An egg and the top bread cook in this ring, 500,000 a year, between a hot lid at z 23 and an egg plate under its foot at z 0. From the foot's centre, front at −y, the 108 mm plate, 2.5 mm thick, hangs on a 4.9 mm rivet at (−62, 0) whose head starts at z 10.75 above a wave washer, 0.5 mm when flat; it must stop when shut and after swinging 116° forward, under 50 N applied 139 mm from the rivet. The ring turns on a pin at y 78, z −1.25, 5.45 mm thick on the right and 3.95 on the left, between |x| 9 and 14; coats on the stacked parts lift it 0.1 mm. A lower ring offers a shelf at z −2.5, 30° from the x axis and out to radius 58.5, and handle halves close over 3 mm metal at (±19.5, −57) with 4.7 mm pegs.

Flat rims must pass heat and keep raw egg in, so the ring is die-cast in A380 aluminium, faced on both rims, drilled in a jig and nonstick-coated. Its bore widens from 100 mm at the top to 101.6 mm at the foot, which frees the core and the egg.

A lug 5.5 mm thick carries the rivet, with a boss reaching down to the plate. Its top at z 10 leaves 0.75 mm for the washer, which therefore stays sprung.

A pad at 30° does two jobs: it stops the shut plate and, 2.3 mm high, it keeps the rings apart when the plate is out. A tooth under the lug stops the open plate 10.7 mm from the rivet, so it sees 50 × 139 / 10.7 = 650 N; at 3.6 × 8 mm its root reaches about 96 MPa.

The hinge eyes are 0.3 mm wider than the pin's nominal ends and 0.15 mm low, to allow for the coats. Two tabs take the handle.

The model, in FreeCAD:

```python
"""Upper ring."""

import FreeCAD as App
import Part
from FreeCAD import Vector
from math import cos, radians, sin, tan

CORE_DRAFT, CAST_DRAFT, BOSS_DRAFT = 2, 1.2, 3  # bores and hollows; outside of castings; cast bosses
FOOT_H, BASE_H, LOWER_H, EGG_T, UPPER_H = 3, 44, 28, 2.5, 23
RING_R = 54
BORE_R = 50
FACE_Z = FOOT_H + BASE_H
UPPER_Z = FACE_Z + LOWER_H + EGG_T
HINGE_Y, HINGE_Z = 78, FACE_Z + LOWER_H + EGG_T / 2
UPPER_AXIS = HINGE_Z - UPPER_Z
UPPER_ARM_X = 11.5
ARM_T = 4.6
KNUCKLE_R = 5.5
PIN_D = 5.5
PIN_THIN = 4
PIN_L = 42.4
PIN_ENDS = {1: PIN_D, -1: PIN_THIN}  # on the right and on the left
EYE_PLAY = 0.3
EYE_Z = UPPER_AXIS - 0.15  # the upper ring's eyes lie low, since the coats on rims and egg plate raise it
TABS = [(-19.5, -57), (19.5, -57)]
TAB_W = 9
TAB_T = 3
PEG_HOLE = 5
LUG_X, LUG_T, LUG_Z, EAR_R, SWING = -62, 5.5, (UPPER_H - TAB_T) / 2, 7.5, 116
LUG = [(-49.5, -17), (-54.5, -9, 8), (-66, -8.5, 9), (-75, -2.2, 1), (-75, 7, 3), (-66, 14, 14), (-49.5, 17)]
TOOTH_X, TOOTH_Y, TOOTH = LUG_X - 10.7, RING_R + LUG_X * sin(radians(SWING)), (3.6, 8)  # the open plate's edge lies at TOOTH_Y
RIVET_D = 5
STOP_AT = 30
STOP_W = 7
STOP_R = 58.5
SPACER_H = EGG_T - 0.2


def slope(degrees):
    return tan(radians(degrees))


def figure(corners, z, inset=0):
    """A wire through these clockwise corners, moved inward by inset; a third number rounds the corner."""
    points = [Vector(c[0], c[1], z) for c in corners]
    sides = [(b - a).normalize() for a, b in zip(points, points[1:] + points[:1])]
    starts, ends, arcs = [], [], []
    for i, corner in enumerate(corners):
        before, after = sides[i - 1], sides[i]
        both = before + after
        p = points[i] + Vector(both.y, -both.x, 0) * (inset / (1 + before.dot(after)))
        if len(corner) > 2:
            hollow = before.cross(after).z > 0
            r = corner[2] + (inset if hollow else -inset)
            half = before.getAngle(after) / 2
            start, end = p - before * (r * tan(half)), p + after * (r * tan(half))
            middle = p + (after - before).normalize() * (r / cos(half) - r)
            arcs.append(Part.Arc(start, middle, end).toShape())
        else:
            start = end = p
            arcs.append(None)
        starts.append(start)
        ends.append(end)
    edges = []
    for arc, end, start in zip(arcs, ends, starts[1:] + starts[:1]):
        if arc:
            edges.append(arc)
        edges.append(Part.LineSegment(end, start).toShape())
    return Part.Wire(edges)


def pad(x, y, w, h, r=0):
    """The corners of a rectangle around (x, y)."""
    corners = [(x - w / 2, y - h / 2), (x - w / 2, y + h / 2), (x + w / 2, y + h / 2), (x + w / 2, y - h / 2)]
    return [(cx, cy, r) for cx, cy in corners] if r else corners


def drafted(corners, z0, z1, angle):
    """The figure at z0, extruded up or down to z1 and narrowing on the way."""
    inset = abs(z1 - z0) * slope(angle)
    return Part.makeLoft([figure(corners, z0), figure(corners, z1, inset)], True, True)


def post(x, y, d, z0, z1, angle):
    """A round boss or hole, d across at z1 and wider toward z0."""
    wide = d / 2 + abs(z1 - z0) * slope(angle)
    return Part.makeCone(wide, d / 2, abs(z1 - z0), Vector(x, y, z0), Vector(0, 0, z1 - z0))


def hinge_hole(d, z, x0=-35, x1=35):
    return Part.makeCylinder(d / 2, abs(x1 - x0), Vector(x0, HINGE_Y, z), Vector(x1 - x0, 0, 0))


def parting(height):
    return (height - TAB_T) / 2


def arm_slabs(x, height):
    z = parting(height)
    slabs = [drafted(pad(side * x, HINGE_Y - 6, ARM_T, 40), z, end, CAST_DRAFT) for side in (-1, 1) for end in (-20, 45)]
    return slabs[0].multiFuse(slabs[1:])


def ring(outer, height, arm_x, axis_z):
    """A ring before its bore, with two hinge arms and two tabs for its handle."""
    z, lean, root, r = parting(height), slope(CAST_DRAFT), outer - 3, KNUCKLE_R - 0.6
    profile = [(root, z - 6), (HINGE_Y + 1, axis_z - r), (HINGE_Y + 1, axis_z + r), (root, z + 9), (root, z - 6)]
    web = Part.Face(Part.makePolygon([Vector(-20, y, h) for y, h in profile])).extrude(Vector(40, 0, 0))
    # the knuckle's seam lies inside the arm
    knuckle = hinge_hole(2 * KNUCKLE_R, axis_z).rotated(Vector(0, HINGE_Y, axis_z), Vector(1, 0, 0), 90)
    arms = web.fuse(knuckle).common(arm_slabs(arm_x, height))
    tabs = []
    for x, y in TABS:
        tab = drafted(pad(x, y + 5, TAB_W, TAB_W + 10, TAB_W / 2 - 0.1), z, z + TAB_T, CAST_DRAFT)
        tabs.append(tab.cut(post(x, y, PEG_HOLE, z + TAB_T, z, BOSS_DRAFT)))
    lower = Part.makeCone(outer - z * lean, outer, z)
    upper = Part.makeCone(outer, outer - (height - z) * lean, height - z, Vector(0, 0, z))
    # the ring's seam lies behind the stop
    body = lower.fuse(upper).rotated(Vector(0, 0, 0), Vector(0, 0, 1), STOP_AT)
    return body.multiFuse([arms] + tabs)


def stop_pad(r0, r1, width, z0, z1, at=STOP_AT):
    stop = drafted(pad((r0 + r1) / 2, 0, r1 - r0, width, 1), z0, z1, CAST_DRAFT)
    return stop.rotated(Vector(0, 0, 0), Vector(0, 0, 1), at)


under = LUG_Z - LUG_T
tooth_y = TOOTH_Y + TOOTH[1] / 2 - under * slope(CORE_DRAFT)

result = ring(RING_R, UPPER_H, UPPER_ARM_X, UPPER_AXIS).multiFuse([
    stop_pad(RING_R - 2, STOP_R, STOP_W, LUG_Z, 0),
    stop_pad(RING_R, STOP_R - 0.3, STOP_W - 0.6, 0, -SPACER_H),  # spacer, and the egg plate's closed stop
    drafted(LUG, LUG_Z, under, CORE_DRAFT),
    post(LUG_X, 0, 2 * EAR_R - 1, under, 0, BOSS_DRAFT),
    drafted(pad(-RING_R - 1, 0, 5, 7), under, 0.5, BOSS_DRAFT),  # ties the boss to the ring
    drafted(pad(TOOTH_X, tooth_y, *TOOTH, 0.5), under, 0.2 - EGG_T, CORE_DRAFT),  # open stop
])
result = result.cut(post(0, 0, 2 * BORE_R, 0, UPPER_H, CORE_DRAFT))
result = result.cut(Part.makeCylinder(RIVET_D / 2, LUG_Z, Vector(LUG_X, 0, 0)))
for side, d in PIN_ENDS.items():
    result = result.cut(hinge_hole(d + EYE_PLAY, EYE_Z, 0, side * PIN_L))
result = result.removeSplitter()
Part.show(result)
```
